- Opens one finger joint of a child's hand when the wrist lets go. The child works against it at every grip, so it should be no stronger than needed.
- Datum: the joint's pin axis.
- It sits round a 4 mm bush, in a pocket 3.5 mm wide and 6.5 mm across.
- Each of the two hinged pieces has a straight seat for one end of the spring, 1.6 mm high, its outer face 2.7 mm above the axis. One seat runs 5 mm to one side, the other 8 mm to the opposite side.
- The joint closes by 70° from straight, away from the side on which the seats lie.
- The heaviest finger asks 2 N mm to stay straight.
- Sweat and rain; no maintenance.
- Eight in each hand, 1,200 a year.

With 3.5 mm of width and 70° of swing, a torsion coil fits where a leaf would not. Stainless spring wire stands the sweat.

Six turns of 0.45 mm wire at 5 mm mean diameter take 6 × 0.47 + 0.45 = 3.3 mm of the width. The rate is 185,000 × 0.45⁴ / (64 × 5 × 6) = 4 N mm per radian. Fitted 52° wound, the spring gives 3.6 N mm in the straight joint, enough for the 2 N mm asked with something left for friction. Closed, it gives 8.4 N mm.

The wire then sees about 1,020 MPa, roughly half of what hard wire this thin bears. The coil's inside shrinks from 4.55 to about 4.4 mm, still free of the bush.

The legs leave the coil straight, 4 mm and 7 mm long, and lie in their seats without hooks, so the spring can be slipped in from the front.

The model, in FreeCAD:

```python
"""Return spring, drawn as it sits in the straight joint, already wound by 52 degrees.

Coil it to its free shape instead: 5.86 turns at 5.12 mm mean diameter, the 7 mm leg rising 52 degrees toward +z from the line of the 4 mm leg.
"""

import FreeCAD as App
import Part
from FreeCAD import Vector

gap = 3.5
wire = 0.45
turns = 6
coil_radius = 2.5
COIL_GAP = 0.02
TONGUE_LEG = 4
FORK_LEG = 7


def spring_line(posed):
    """Middle of a return spring's wire on a tongue whose joint is bent by posed: leg, coil and leg."""
    pitch = wire + COIL_GAP
    height = pitch * (turns + posed / 360)
    seat = Vector(0, (wire - gap) / 2 + 0.05, 0)
    bend = App.Rotation(Vector(0, 1, 0), posed)

    # the coil runs along +y and starts at its top, heading toward +x
    coil = Part.makeHelix(pitch, height, coil_radius)
    coil.Placement = App.Placement(seat, App.Rotation(Vector(0, 0, 1), Vector(1, 0, 0), Vector(0, 1, 0), "ZXY"))

    start = seat + Vector(0, 0, coil_radius)
    end = seat + bend.multVec(Vector(0, height, coil_radius))
    tongue_leg = Part.LineSegment(start - Vector(TONGUE_LEG, 0, 0), start).toShape()
    fork_leg = Part.LineSegment(end, end + bend.multVec(Vector(FORK_LEG, 0, 0))).toShape()
    return [tongue_leg, coil.Edges[0], fork_leg]


posed = 0

# a torsion spring, which winds tighter as the digit closes
line = spring_line(posed)
path = Part.Wire(line)
profile = Part.Wire(Part.Circle(line[0].Vertexes[0].Point, Vector(1, 0, 0), wire / 2).toShape())
spring = path.makePipeShell([profile], True, False)

result = spring
Part.show(result)
```
